An air cylinder presses a 7.7 kg grinding spindle on the work with up to 100 N, and this light plate is the slide between them. From midway between two 32 mm wide guide carriages, which lie 33 mm to each side with tops 16 mm above a fixed deck and four M3 threads on a 25 mm square, the cylinder's lug (14 by 24 mm), which the rod pushes 24 mm below the deck's face, attaches 17 mm forward and the spindle's foot has holes for M6 at -44, +12 and +68 mm, 64 mm to each side. Their rails sweep from -55 to +55 mm during the 20 mm stroke, a 3 mm gap to the deck is kept, and deck screws at +81 mm (0 and 45 mm to each side) and at -16 and +40 mm (67 mm to each side) must be reachable with the slide drawn in; the force acts 60 mm above the spindle's seat; 300 a year.

The plate must hold six spindle screws and two carriages flat to each other, yet weigh little. It is milled from 6061 plate, 150 by 144 by 22 mm, and pocketed from below.

Two channels, 34 mm wide and 13 mm deep, let the carriages sink in, which brings the spindle closer to its guides. They run from -59 to +59 mm, 4 mm beyond the rails at both ends of the stroke. Other pockets are 18 mm deep and leave a 4 mm skin.

Over the carriages 9 mm remain. The M3 heads are sunk 5 mm, so the spindle's foot lies flat on top. The force and the cylinder's push lie 60 + 9 + 16 + 24 = 109 mm apart, and 100 N × 109 mm over four screw pairs 25 mm apart is only 109 N a pair.

Seven 6.6 mm holes stand over the deck screws. With the spindle off, a key goes straight through, and the slide can stay on its rails.

The part in build123d (millimetres):

```python
"""Slide plate. Midway between the carriages is x = 20, y = 0; forward is +x, and the deck's face is at z = 258."""

import math
from typing import NamedTuple
from build123d import *

class Thread(NamedTuple):
    pitch: float
    clearance: float
    head: float
    key: float
    sunk: float


METRIC = {
    3: Thread(0.5, 3.4, 5.5, 2.5, 6),
    4: Thread(0.7, 4.5, 7, 3, 8),
    5: Thread(0.8, 5.5, 8.5, 4, 10),
    6: Thread(1, 6.6, 10, 5, 12),
    8: Thread(1.25, 9, 13, 6, 16),
    10: Thread(1.5, 11, 16, 8, 20),
    12: Thread(1.75, 13.5, 18, 10, 20),
}
POINT = math.tan(math.radians(20))  # of a 140 degree drill


def polar(r, degrees):
    return r * math.cos(math.radians(degrees)), r * math.sin(math.radians(degrees))


def grid(xs, ys):
    return [(x, y) for x in xs for y in ys]


def moved(spots, x, y):
    return [(x + u, y + v) for u, v in spots]


def oblong(x0, x1, y0, y1, r):
    return [(x1 - r, y0 + r, r), (x1 - r, y1 - r, r), (x0 + r, y1 - r, r), (x0 + r, y0 + r, r)]


def centred(wide, high, r, x=0, y=0):
    return oblong(x - wide / 2, x + wide / 2, y - high / 2, y + high / 2, r)


def arcs(outline, inset=0):
    """An outline is a band laid anticlockwise round circles (x, y, r). Gives each arc: centre, radius, and the outward direction at both ends."""
    pairs = zip(outline, outline[1:] + outline)
    out = [math.degrees(math.atan2(v - y, u - x) - math.acos((r - s) / math.hypot(u - x, v - y))) for (x, y, r), (u, v, s) in pairs]
    return [(x, y, r - inset, a, a + (b - a) % 360 - 360 * (r < 0)) for (x, y, r), a, b in zip(outline, out[-1:] + out, out)]


def wire(outline, at=Plane.XY, inset=0):
    if len(outline) == 1:
        x, y, r = outline[0]
        return Wire.make_circle(r - inset, shifted(at, x, y))
    spans = [[at.from_local_coords(Vector(x, y) + Vector(polar(r, t))) for t in (a, (a + b) / 2, b)] for x, y, r, a, b in arcs(outline, inset)]
    return Wire([e for s, t in zip(spans, spans[1:] + spans) for e in (Edge.make_three_point_arc(*s), Edge.make_line(s[2], t[0]))])


def sketch(outline, at=Plane.XY, inset=0):
    return Face(wire(outline, at, inset))


def prism(outline, at, height, inset=0):
    return Solid.extrude(sketch(outline, at, inset), at.z_dir * height)


def turned(profile, at=Plane.XY):
    """A solid of revolution about the plane's z, from (radius, z) corners."""
    section = Face(Wire.make_polygon([at.from_local_coords((r, 0, z)) for r, z in profile]))
    return Solid.revolve(section, 360, Axis(at.origin, at.z_dir))


def steps(*rows):
    """Corners of a stepped shaft or bore, from (diameter, z from, z to)."""
    return [(d / 2, z) for d, *ends in rows for z in ends]


def shifted(at, x, y, z=0):
    return Plane(at.from_local_coords((x, y, z)), at.x_dir, at.z_dir)


def flipped(at, z=0):
    return Plane(at.from_local_coords((0, 0, z)), at.x_dir, -at.z_dir)


def level(z, x=0, y=0):
    return Plane((x, y, z))


class Pocket(NamedTuple):
    name: str
    at: Plane
    outline: list
    depth: float

    def cutters(self):
        return [prism(self.outline, self.at, -self.depth)]


class Holes(NamedTuple):
    """Drilled holes. sunk: diameter and depth of a counterbore."""
    name: str
    at: Plane
    spots: list
    d: float
    depth: float
    sunk: tuple = ()
    reamed: bool = False

    def cutters(self):
        rows = [(self.sunk[0], 0, -self.sunk[1]), (self.d, -self.sunk[1], -self.depth)] if self.sunk else [(self.d, 0, -self.depth)]
        if self.reamed:
            rows.append((self.d - 0.2, -self.depth, -self.depth - 1))
        profile = [(0, 0), *steps(*rows), (0, rows[-1][2] - rows[-1][0] / 2 * POINT)]
        return [turned(profile, shifted(self.at, *spot)) for spot in self.spots]


class Tapped(NamedTuple):
    """Threaded holes; the tap drill goes three pitches further, or to drilled."""
    name: str
    at: Plane
    spots: list
    m: float
    depth: float
    fine: float = 0
    drilled: float = 0

    @property
    def pitch(self):
        return self.fine or METRIC[self.m].pitch

    @property
    def core(self):
        return round(self.m - self.pitch + 0.01, 1), self.drilled or self.depth + 3 * self.pitch

    def cutters(self):
        d, deep = self.core
        profile = [(0, 0), *steps((self.m, 0, -self.depth), (d, -self.depth, -deep)), (0, -deep - d / 2 * POINT)]
        return [turned(profile, shifted(self.at, *spot)) for spot in self.spots]

    def threads(self):
        ends = [[list(self.at.from_local_coords((*spot, z))) for z in (0, -self.depth)] for spot in self.spots]
        return [{"male": False, "d": self.m, "pitch": self.pitch, "from": a, "to": b} for a, b in ends]


def screw_holes(name, at, spots, m, depth, sunk=0):
    return Holes(name, at, spots, METRIC[m].clearance, depth, (METRIC[m].sunk, sunk) if sunk else ())


def cut(*features):
    """Takes the features out of the part that is being built."""
    for feature in features:
        add(feature.cutters(), mode=Mode.SUBTRACT)


def milled_part(layers, *features):
    """layers: (outline, z from, z to), each standing on the one before."""
    with BuildPart() as part:
        for outline, z0, z1 in layers:
            extrude(sketch(outline, level(z0)), amount=z1 - z0)
        cut(*features)
    return part.part


BOX_X0 = -186
BOX_X1 = 106
BOX_WIDE = 72
DECK_OUT = 258
WALL_THICK = 10
WALL_XS, WALL_YS = (BOX_X0 + WALL_THICK / 2, BOX_X1 - WALL_THICK / 2), (-45, 0, 45)
SIDE_Y = BOX_WIDE - WALL_THICK / 2
SIDE_XS = range(-164, 61, 56)
WALL_SPOTS = grid(WALL_XS, WALL_YS) + grid(SIDE_XS, (-SIDE_Y, SIDE_Y))
STROKE = 20
LUG_X = 37
RAIL_X = 30
RAIL_LONG = 90
RAIL_YS = (-33, 33)
CARRIAGE_X = 20
CARRIAGE_SPOTS = grid((-12.5, 12.5), (-12.5, 12.5))
WIPER_THICK = 3
SLIDE_IN, CARRIAGE_TOP, SLIDE_OUT, SLIDE_X0, SLIDE_X1 = DECK_OUT + WIPER_THICK, DECK_OUT + 16, DECK_OUT + 25, -44, BOX_X1
CHANNEL_XS, CHANNEL_HALF = (RAIL_X - RAIL_LONG / 2 - STROKE - 4, RAIL_X + RAIL_LONG / 2 + 4), 17  # 4 clear of the rails at both ends of the stroke, where polyurethane pads stop the slide and give 3 mm to a blow of 2 J
FOOT_SPOTS = grid((-24, 32, 88), (-64, 64))
LUG_SPOTS = [(0, -6.5), (0, 6.5)]
SLIDE_PLATE = [(oblong(SLIDE_X0, SLIDE_X1, -BOX_WIDE, BOX_WIDE, 2), SLIDE_IN, SLIDE_OUT)]
SLIDE_PLATE_CUTS = [
    screw_holes("carriage screws", level(SLIDE_OUT), [p for y in RAIL_YS for p in moved(CARRIAGE_SPOTS, CARRIAGE_X, y)], 3, 10, 5),
    Holes("key holes over the wall screws", flipped(level(SLIDE_IN)), [(x, y) for x, y in WALL_SPOTS if x > SLIDE_X0], 6.6, 23),
    screw_holes("lug screws", level(SLIDE_OUT), moved(LUG_SPOTS, LUG_X, 0), 5, 23, 8),
    Tapped("spindle screws", level(SLIDE_OUT), FOOT_SPOTS, 6, 13),
    *[Pocket("guide channel", flipped(level(SLIDE_IN)), oblong(*CHANNEL_XS, y - CHANNEL_HALF, y + CHANNEL_HALF, 6), CARRIAGE_TOP - SLIDE_IN) for y in RAIL_YS],
    *[Pocket("lightening", flipped(level(SLIDE_IN)), oblong(x0, x1, -13, 13, 6), 18) for x0, x1 in ((CHANNEL_XS[0], 24), (50, CHANNEL_XS[1]))],
    *[Pocket("lightening", flipped(level(SLIDE_IN)), centred(40, 14, 6, x, y), 18) for x, y in grid((4, 60), (-62.5, 62.5))],
    Pocket("lightening", flipped(level(SLIDE_IN)), oblong(84.5, 96, -55, 55, 5.5), 18),
]

result = milled_part(SLIDE_PLATE, *SLIDE_PLATE_CUTS)
```
